The start button on top of a toy for three-year-olds. They will thump it: allow 50 N, while the switch beneath should never see much over 20 N.

Heights are from the top of the circuit board.
- Switch, on the button's axis: 6 mm square body, 3.5 mm round plunger up to 4.3 mm, then a 2.4 mm square head up to 7.3 mm. It closes after 0.25 mm.
- Shell: a 21.1 mm round hole, its edge between 9.3 and 12 mm up.
- The button should stand a little proud of the shell, which peaks at 12.5 mm.
- A row of soldered pins, 7 mm long, lies 8.5 mm behind the axis. Keep off it.

The button must not come out through the hole. It goes on from below, together with the board. 50,000 a year.

Fifty newtons must bypass the switch, so the button gets its own way to the board. Four legs, 1.5 × 2.4 mm, end 0.25 mm above it and land just as the switch closes: 50/(4 × 3.6) = 3.5 MPa. They stand on the diagonals, clear of the pins.

It is a hollow ABS cap, 20.4 mm across, with 0.35 mm of gap in the hole and its top at 13.8 mm. A flange of 22.4 mm stays behind the shell and keeps the button in.

A square stem in the middle slides on the switch's head. Small crush ribs grip it, and the socket is 0.3 mm deeper than the head needs. A hard press therefore slips the stem down, at an estimated 20 N, until the legs bear. Two crossed ribs stiffen the top. The stem is cored, which lessens the sink in the face but does not prevent it: the stem's walls are still 1.7 mm thick under a face of 1.8 mm, and about 1.1 mm would be safe. Expect a faint mark over the stem, and give the face a fine grain to hide it.

The model, in FreeCAD:

```python
"""Main button. Its origin lies on the switch's axis, 4.4 mm above the top of the circuit board.
KEYS_Z (the board's underside) and MAIN_BUTTON_TOP are heights above the table that the toy stands on."""

import math
import FreeCAD as App
import Part
from FreeCAD import Vector

DRAFT = 0.7
GRIP = 0.08
CRUSH_PLAY = 0.1  # a side, between the crush ribs of a socket
MAIN_BUTTON_D, MAIN_BUTTON_TOP = 20.4, 131.8
BUTTON_TRAVEL = 0.25
BUTTON_FLANGE_Z = 3.2
BUTTON_FLOAT, BUTTON_LEG_W = 0.3, 2.4
BOARD_T = 1.6
KEYS_Z = 116.4
SWITCH_H = 7.3
SWITCH_BUTTON = 3.5
SWITCH_RIM = 4.3
SWITCH_SQUARE = 2.4


def polar(radius, angle):
    return radius * math.cos(math.radians(angle)), radius * math.sin(math.radians(angle))


def lean(height, angle=DRAFT):
    return abs(height) * math.tan(math.radians(angle))


SWITCH_Z = KEYS_Z + BOARD_T
BUTTON_Z = SWITCH_Z + SWITCH_RIM + 0.1
BUTTON_FOOT = SWITCH_Z + BUTTON_TRAVEL - BUTTON_Z  # a button's legs land on the board as its switch closes


def posts(places, root, tip, d, draft=DRAFT):
    """Round posts or cored holes from height root to height tip, d across at the tip."""
    return [Part.makeCone(d / 2 + lean(tip - root, draft), d / 2, abs(tip - root), Vector(x, y, root), Vector(0, 0, tip - root))
            for x, y in places]


def rectangle(length, width, z):
    x, y = length / 2, width / 2
    return Part.makePolygon([Vector(-x, -y, z), Vector(x, -y, z), Vector(x, y, z), Vector(-x, y, z), Vector(-x, -y, z)])


def rib(at, root, tip, length, thick, angle=0):
    """A drafted rib from height root to height tip; length and thick hold at the tip."""
    spread = 2 * lean(tip - root)
    body = Part.makeLoft([rectangle(length + spread, thick + spread, root), rectangle(length, thick, tip)], True, True)
    return body.rotated(Vector(0, 0, 0), Vector(0, 0, 1), angle).translated(Vector(*at, 0))


def turned(outline):
    """Revolves an outline of corners (radius, height); a third number rounds that corner."""
    points = [Vector(corner[0], 0, corner[1]) for corner in outline]
    edges = []
    last = points[-1]
    for i, corner in enumerate(outline):
        point = points[i]
        if len(corner) == 3:
            round_off = corner[2]
            back = (points[i - 1] - point).normalize()
            ahead = (points[(i + 1) % len(points)] - point).normalize()
            half = back.getAngle(ahead) / 2
            reach = round_off / math.tan(half)
            start, end = point + back * reach, point + ahead * reach
            middle = point + (back + ahead).normalize() * (round_off / math.sin(half) - round_off)
            edges.append(Part.LineSegment(last, start).toShape())
            edges.append(Part.Arc(start, middle, end).toShape())
            last = end
        else:
            edges.append(Part.LineSegment(last, point).toShape())
            last = point
    return Part.Face(Part.Wire(edges)).revolve(Vector(0, 0, 0), Vector(0, 0, 1), 360)


def crush_ribs(crests, start, end):
    """Sharp ribs up a socket's walls; a crest is its place and the bearing that it points to. They flatten, so that the hub round them is hardly stressed."""
    deep = CRUSH_PLAY + GRIP
    section = Part.Face(Part.makePolygon([Vector(0, 0, 0), Vector(-deep, deep, 0), Vector(-deep, -deep, 0), Vector(0, 0, 0)]))
    ridge = section.extrude(Vector(0, 0, end - start))
    return [ridge.rotated(Vector(0, 0, 0), Vector(0, 0, 1), bearing).translated(Vector(*at, start)) for at, bearing in crests]


def switch_socket():
    """Slides on the square head of a tactile switch until the button's legs meet the board; its ribs slip at about 20 N, before the switch is hurt."""
    wide, deep = SWITCH_SQUARE + 2 * CRUSH_PLAY, SWITCH_Z + SWITCH_H + BUTTON_FLOAT - BUTTON_Z
    socket = Part.makeBox(wide, wide, deep, Vector(-wide / 2, -wide / 2, 0))
    socket = socket.cut(crush_ribs([(polar((SWITCH_SQUARE - GRIP) / 2, bearing), bearing + 180) for bearing in range(0, 360, 90)], 0, deep))
    return socket.fuse(posts([(0, 0)], 0, BUTTON_FLOAT, SWITCH_BUTTON + 0.2, draft=15))


r, top, flange, skin = MAIN_BUTTON_D / 2, MAIN_BUTTON_TOP - BUTTON_Z, BUTTON_FLANGE_Z, 1.5
button = turned([(0, top), (r / 2, top, 40), (r - 0.1, top - 0.35, 0.7), (r, flange + 1.2), (r + 1, flange + 1.2), (r + 1, flange), (r - skin + 0.1, flange),
                 (r - skin, top - skin - 0.3), (0, top - skin - 0.3)])
ribs = [rib((0, 0), top - skin, 0, 5.2, 5.2)]
for angle in (45, 135):
    ribs.append(rib((0, 0), top - skin, flange + 1.5, 2 * r - skin, 1, angle))
for bearing in range(45, 360, 90):  # legs lead a slap into the board
    ribs.append(rib(polar(r - 0.3, bearing), flange, BUTTON_FOOT, skin, BUTTON_LEG_W, bearing))
button = button.multiFuse(ribs).removeSplitter()
button = button.cut(posts([(0, 0)], 0, top - skin - 0.3, 1.9))
button = button.cut(switch_socket())

result = button.removeSplitter()
Part.show(result)
```
